A toothed belt, 25 mm wide, ends in a clamp on top of a moving block. This part is the clamp's upper half: the belt's smooth back lies against it while a grooved jaw is drawn up from below. With the clamp's centre as datum, x across the belt, the block's top is 62 mm wide and 40 mm long, has a 36 mm channel along the middle and M3 threads at (±24, ±7.5). The jaw is 30 mm long and hangs in the channel, with M3 threads at (±14.5, ±10.5). Dowels under the jaw take the belt's pull, so only the clamping force bears here. In use the axis is turned upright, and the block and its 30 kg load hang on the belt. Dealers open the clamp to change belts. The yearly number is 400.

Because the jaw's dowels take the pull, this half only has to stay flat while eight M3 screws tighten. I mill it from 10 mm 6061 flat bar in two set-ups and anodise it.

It is 59 mm wide, so it bridges the channel and rests on both shoulders of the block, 1.5 mm inside the block's sides. It is 30 mm long to back the whole jaw.

Four screws hold the plate on the block, and four draw the jaw up. All go in from above, so a dealer can open the clamp with one key. The block and its load fall once the belt is loose, so the service instructions must have them propped from below before any screw is loosened. The screws' heads sink 3.3 mm, which leaves 6.7 mm of plate beneath them. The counterbores are 6.5 mm wide and neighbouring screws stand 10 mm apart, so 3.5 mm remains between them.

The belt's side is left plain, because the jaw has the grooves.

The part in FreeCAD (millimetres):

```python
"""Clamp plate."""

import FreeCAD as App
import Part
from FreeCAD import Vector

CLEARANCE = {3: 3.4, 4: 4.5, 5: 5.5, 8: 9, 12: 13.5}
COUNTERBORE = {3: 6.5, 4: 8, 5: 9.5, 8: 14, 12: 20}
SINK = {3: 3.3, 4: 4.5, 5: 5.5, 8: 8.5, 12: 13}  # depth of the counterbore
EDGE = 0.4  # broken edges
PLATE = 10  # thickness
CLAMP_W = 59
CLAMP_L = 30
CLAMP_SCREW_X = 24
CLAMP_SCREW_Y = 7.5
JAW_SCREW_X, JAW_SCREW_Y = 14.5, 10.5
Z = Vector(0, 0, 1)
BOTH = (-1, 1)


def corners(x, y, z):
    return [Vector(i * x, j * y, z) for i in BOTH for j in BOTH]


CLAMP_SCREWS = corners(CLAMP_SCREW_X, CLAMP_SCREW_Y, PLATE)
CLAMP_JAW_SCREWS = corners(JAW_SCREW_X, JAW_SCREW_Y, PLATE)


def screw_seat(point, d, through):
    hole = Part.makeCylinder(CLEARANCE[d] / 2, through, point, -Z)
    counterbore = Part.makeCylinder(COUNTERBORE[d] / 2, SINK[d], point, -Z)
    return hole.fuse(counterbore)


def rims(part, axis):
    """The outlines of the two faces that lie furthest apart along the axis."""
    faces = sorted(part.Faces, key=lambda face: face.CenterOfMass.dot(axis))
    return faces[0].OuterWire.Edges + faces[-1].OuterWire.Edges


plate = Part.makeBox(CLAMP_W, CLAMP_L, PLATE, Vector(-CLAMP_W / 2, -CLAMP_L / 2, 0))
plate = plate.makeChamfer(EDGE, rims(plate, Z))
for point in CLAMP_SCREWS + CLAMP_JAW_SCREWS:
    plate = plate.cut(screw_seat(point, 3, PLATE))

result = plate
Part.show(result)
```
